At each corner of a robot's lift frame this part carries a guide bearing that slides on a fixed upright post of 25 mm, and 200 are needed a year. Measured from the post's axis, the frame's steel channel ends 26 mm inboard, its underside level with the bearing's seat but flat only up to 36 mm inboard, where a bend of 10 mm outer radius begins; the bearing has two M6 fixings 64 mm apart, crosswise, and must be able to shift 2 mm any way to find the post. If the lift overruns, the part lands on a fixed stop 13 mm below that underside with up to 9.4 kN, and as it rises it passes shell ribs whose edge is an arc of 66 mm radius about a point 25 mm inboard lengthwise and 15 mm crosswise.

Landing on the stop sizes this part. Taken at the post, 9.4 kN × 36 mm = 338 N m bends it where it leaves the flat of the channel. At 82 mm wide and 10 mm thick that is 248 MPa, against 235 for S235: in that steel the plate is 5% over its yield and could stay bent. It is therefore cut from S355, which has 355 MPa. An 8 mm plate would reach 387 MPa, too much for either. Ten millimetres also leaves 3 mm of overrun above the stop.

It is a flat laser-cut plate, welded under the channel with 24 mm of overlap, 14 mm of it on the flat, and zinc plated with the frame.

A hole of 29 mm leaves 2 mm round the post. A bearing shifted by its full 2 mm uses all of that, and the plate can then rub on the post. The post's hole is therefore 31 mm, which keeps 1 mm clear. Two M6 threads are tapped through the full thickness.

The outer corners are cut back at a slant and rounded to 6 mm, which leaves 3.6 mm to the shell ribs. The outline is symmetrical, so one part serves all four corners.

The part in build123d (millimetres):

```python
"""Guide ear."""

import functools
from build123d import *

SIDES = (1, -1)
CAP_X = 580
EAR_T = 10  # S355: in S235 a landing on the stop could leave it bent
EAR_ROOT_X = 530
EAR_W = 82
GUIDE_PITCH = 64
GUIDE_FLOAT = 4
POST_D = 25
POST_GAP = 1  # what stays clear of the post with the bearing shifted all the way


def holes(d, at):
    """Round holes in a sketch."""
    with Locations(*at):
        Circle(d / 2, mode=Mode.SUBTRACT)


GUIDE_HOLES = [(0, side * GUIDE_PITCH / 2) for side in SIDES]


@functools.cache
def make_guide_ear():
    """It is welded under the lift frame's channel, carries a guide bearing, and lands on a fixed stop."""
    half = [(EAR_ROOT_X - CAP_X, -EAR_W / 2), (4, -EAR_W / 2), (25, -14)]
    with BuildPart() as ear:
        with BuildSketch() as outline:
            Polygon(*half, *[(x, -y) for x, y in half[::-1]], align=None)
            fillet(outline.vertices(), 6)
            Circle((POST_D + GUIDE_FLOAT) / 2 + POST_GAP, mode=Mode.SUBTRACT)
            holes(6, GUIDE_HOLES)
        extrude(amount=-EAR_T)
    return ear.part


result = make_guide_ear()
```
